This hatch closes the battery well in the underside of a household floor robot, and customers open it with one screwdriver. The opening is 48.3 wide and 84.3 long in a 2 mm skin, with a step 1.2 forward, 16.8 wide, centred at 22, which runs into a finger notch 3 deep in the skin; measure from its rear edge and its right-hand long side, seen from above with the robot's front ahead. Its front corners are cut off at 45 degrees, by 1.2 on that side and 4.5 on the other. Screw bosses for 2.6 mm screws stand at 9 and 39.4 across, 79 forward, each with a recess 8.4 across and 2.4 deep above the skin. Behind the rear edge, two pockets 5.2 wide and 3 high, centred at 5 and 43.2, reach 3.5 mm over the skin. A round dish for a sweeping brush, radius 34, has its centre 31 mm outside the long side and 65 forward, is 3.75 deep at that side and runs out 3 mm inside it. The 305 g pack, 72 mm long, lies on the hatch; a carton drop makes that 150 N. We need 100,000 a year.

The hatch must lie flush, so the robot does not catch on rugs, and carry 150 N without dropping the pack. It is an ABS moulding 2 mm thick with 0.25 mm of play all round. Two tabs hook in at the rear and two screws close the front. That halves the screws and lets the customer tilt the hatch out.

Each tab takes about a quarter of the load, 37 N. It joins the plate over 4.4 x 2.15 mm; the load acts 2.3 mm from that joint's middle and makes about 30 MPa in it. The stiff pack bears near its ends, close to tabs and screws, so the plate between needs no ribs.

Round the screws, bosses 8 mm across rise 2.4 mm into the recesses. They locate the hatch and make depth for sinking the heads 2.6 mm, below the surface. A shallow cone, up to 1 mm deep at the edge, leads toward the brush's dish. The dish is 3.5 mm deep there, more than the plate is thick, so the plate's edge, 1 mm thick under the cone's cut, stands free in it with a gap of 1.5 mm above, in which hair can gather; the brush's arms pass more than 3 mm below the edge.

The model, in CadQuery:

```python
"""Battery hatch, placed as in the robot: -y is forward and z is up. The brief's rear edge is y = -1,
its right-hand long side is x = -62, and the hatch's underside lies on z = 9."""

import math

import cadquery as cq

WALL = 2  # the hatch, and the skin round it
DRAFT = 0.6
PLAY = 0.25  # between mouldings
CLEAR = 2.9
FLOOR_Z = 9  # ground clearance
FLOOR_TOP = FLOOR_Z + WALL
DISH_AT = (93, -66)
DISH_R = 34
HATCH_X, HATCH_Y, HATCH_CORNER = (-62, -13.7), (-85.3, -1), 4.5
HATCH_SCREWS = [(-53, -80), (-22.6, -80)]
HATCH_TABS = (-57, -18.8)
NOTCH_AT = (-40, -86)
WELL_Y = (-76.6, -3.2)
BRUSH_AT = (-DISH_AT[0], DISH_AT[1])


def rect(x0, x1, y0, y1, z):
    return (
        cq.Workplane("XY", origin=(0, 0, z))
        .center((x0 + x1) / 2, (y0 + y1) / 2)
        .rect(abs(x1 - x0), abs(y1 - y0))
    )


def cone(point, diameter, z0, z1, draft=DRAFT):
    """A disc at z0, drawn up to z1; it narrows on the way by the draft."""
    radius, height = diameter / 2, z1 - z0
    top = radius - height * math.tan(math.radians(draft))
    return cq.Workplane(obj=cq.Solid.makeCone(radius, top, height, cq.Vector(*point, z0)))


def holes(points, diameter, z0, z1):
    return (
        cq.Workplane("XY", origin=(0, 0, z0))
        .pushPoints(points)
        .circle(diameter / 2)
        .extrude(z1 - z0)
    )


(x0, x1), (y0, y1) = HATCH_X, HATCH_Y
hatch = (
    cq.Workplane("XY", origin=(0, 0, FLOOR_TOP))
    .polyline(
        [
            (x0, y1),
            (x0, y0 + 1.2),
            (x0 + 1.2, y0),
            (x1 - HATCH_CORNER, y0),
            (x1, y0 + HATCH_CORNER),
            (x1, y1),
        ]
    )
    .close()
    .offset2D(-PLAY, "intersection")
    .extrude(-WALL, taper=DRAFT)
)

# the front tab, rooted well inside the plate
half_tab = 8.4 - PLAY
hatch = hatch.union(
    rect(NOTCH_AT[0] - half_tab, NOTCH_AT[0] + half_tab, y0 - 1.2 + PLAY, y0 + 5, FLOOR_TOP)
    .extrude(-WALL, taper=DRAFT)
)

for point in HATCH_SCREWS:
    hatch = hatch.union(cone(point, 8, FLOOR_TOP, FLOOR_TOP + 2.4))
for x in HATCH_TABS:
    hatch = hatch.union(
        rect(x - 2.2, x + 2.2, WELL_Y[1] - 0.2, HATCH_Y[1] + 2, FLOOR_TOP).extrude(1.6, taper=DRAFT)
    )

hatch = hatch.cut(cone(BRUSH_AT, 2 * DISH_R, FLOOR_Z, FLOOR_Z + 1, 70))  # the dish runs out in it
hatch = hatch.cut(holes(HATCH_SCREWS, 5.8, FLOOR_Z, FLOOR_Z + 2.6))
hatch = hatch.cut(holes(HATCH_SCREWS, CLEAR, FLOOR_Z, FLOOR_TOP + 3))

result = hatch
```
